The first reduction in a small servo ends in this gear, which passes the drive to a larger wheel beside it. Datum: the fixed seat below it, on the axis of a Ø1 steel pin, z up, mm.

- Driven by a 9-tooth pinion at 4.8 centres, teeth from z -0.18 to 0.92.
- Drives a 50-tooth wheel at 6.0 centres, from z 1.07 to 2.17, 5:1.
- Both meshes: module 0.2, 25° pressure angle. Pinions are shifted +0.4 and wheels -0.4. Wheel addendum is 1.2 modules, pinion addendum 0.85.
- Another wheel turns on the same pin from z 2.42, and can rise 0.16.
- About 3,900 rpm, and up to 3.2 mN m.
- It turns freely, greased, in dry rooms.
- The 9-tooth pinion is acetal, the 50-tooth wheel PA6.
- 200,000 are needed each year.

Centres and module fix 39 teeth for the driven wheel and 10 for the pinion, moulded in one piece so that the torque needs no joint.

The wheel carries 3.2 / 3.9 = 0.8 N and the pinion 3.2 / 1.0 = 3.2 N. The wheel can therefore be thin. At 0.8 it also passes 0.25 under the 50-tooth wheel, which overlaps it. The pinion's teeth are 1.58 long and cover that wheel's whole face.

The total height is 2.38, which leaves a grease film of 0.02 at each end. Moulding can add more than these 0.04 to the height, and the wheel above then rises. The bore is 1.04 on the Ø1 pin. It leaves 0.28 under the pinion's roots, so a looser bore would cost strength as well as accuracy.

PA6 runs well on greased steel and differs from the acetal of the 9-tooth pinion. The 50-tooth wheel is PA6 too, and like on like wears faster, so the teeth of that mesh must be greased as well as the pin. The gate sits in a 0.3 well in the underside, so its pip can't touch the parts below.

CAD program (CadQuery, mm):

```python
"""First gear. Its underside is z = 0, which lies 0.02 above the brief's datum."""

import math
import cadquery as cq

DECK_TOP = 17.9
MESH_1 = (9, 39, 0.2, 1.2)
MESH_2 = (10, 50, 0.2, 1.2)
PRESSURE_ANGLE = 25  # degrees
SHIFT, PINION_ADDENDUM, TIP_CLEAR, ROOT_R = 0.4, 0.85, 0.2, 0.4  # in modules; the pinions are shifted out, the wheels in
BACKLASH = 0.04
RUN_PLAY = 0.04
FILM = 0.02
PASSING, ROOM = 0.25, 0.2  # between wheels that pass each other; round other parts
BORE_LEAD_IN = 0.1
PIN_D = 1.0
GEAR_1_FACE = 0.8
GEAR_2_FACE = 1.1
GEAR_1_Z = DECK_TOP + ROOM
GEAR_2_Z = GEAR_1_Z + GEAR_1_FACE + PASSING
CLUTCH_Z = GEAR_2_Z + GEAR_2_FACE + PASSING
GEAR_1_H = CLUTCH_Z - FILM - GEAR_1_Z
GATE_WELL_D, GATE_WELL_DEEP = 1.1, 0.3
GEAR_1_GATE = (2.0, 0)


def polar(radius, degrees):
    return radius * math.cos(math.radians(degrees)), radius * math.sin(math.radians(degrees))


def involute(teeth, module, shift, addendum, dedendum):
    """Outline of a spur gear with round roots and one tooth on +x."""
    pressure = math.radians(PRESSURE_ANGLE)
    pitch = module * teeth / 2
    base, tip, root = pitch * math.cos(pressure), pitch + module * (addendum + shift), pitch - module * (dedendum - shift)

    def half_tooth(radius):
        roll = math.acos(min(1, base / radius))
        at_pitch = (math.pi / 2 + 2 * shift * math.tan(pressure) - BACKLASH / module / 2) / teeth
        return math.degrees(at_pitch + math.tan(pressure) - pressure - math.tan(roll) + roll)

    foot = max(base, root + ROOT_R * module)
    flank = (foot + tip) / 2
    gear = cq.Workplane("XY").moveTo(*polar(foot, -half_tooth(foot)))
    for middle in (k * 360 / teeth for k in range(teeth)):
        gear = (
            gear.threePointArc(polar(flank, middle - half_tooth(flank)), polar(tip, middle - half_tooth(tip)))
            .threePointArc(polar(tip, middle), polar(tip, middle + half_tooth(tip)))
            .threePointArc(polar(flank, middle + half_tooth(flank)), polar(foot, middle + half_tooth(foot)))
            .threePointArc(polar(root, middle + 180 / teeth), polar(foot, middle + 360 / teeth - half_tooth(foot)))
        )
    return gear.close()


def pinion_outline(mesh):
    return involute(mesh[0], mesh[2], SHIFT, PINION_ADDENDUM, mesh[3] + TIP_CLEAR)


def wheel_outline(mesh):
    return involute(mesh[1], mesh[2], -SHIFT, mesh[3], PINION_ADDENDUM + TIP_CLEAR)


def gate_well(gate):
    return cq.Workplane("XY").moveTo(*polar(*gate)).circle(GATE_WELL_D / 2).extrude(GATE_WELL_DEEP)


driven = MESH_1
driving = MESH_2
face = GEAR_1_FACE
height = GEAR_1_H
shaft = PIN_D
gate = GEAR_1_GATE

result = (
    wheel_outline(driven)
    .extrude(face)
    .union(pinion_outline(driving).extrude(height - face).translate((0, 0, face)))
    .faces("<Z")
    .workplane(origin=(0, 0, 0))
    .cskHole(shaft + RUN_PLAY, shaft + 3 * BORE_LEAD_IN, 90)
    .cut(gate_well(gate))
)
```
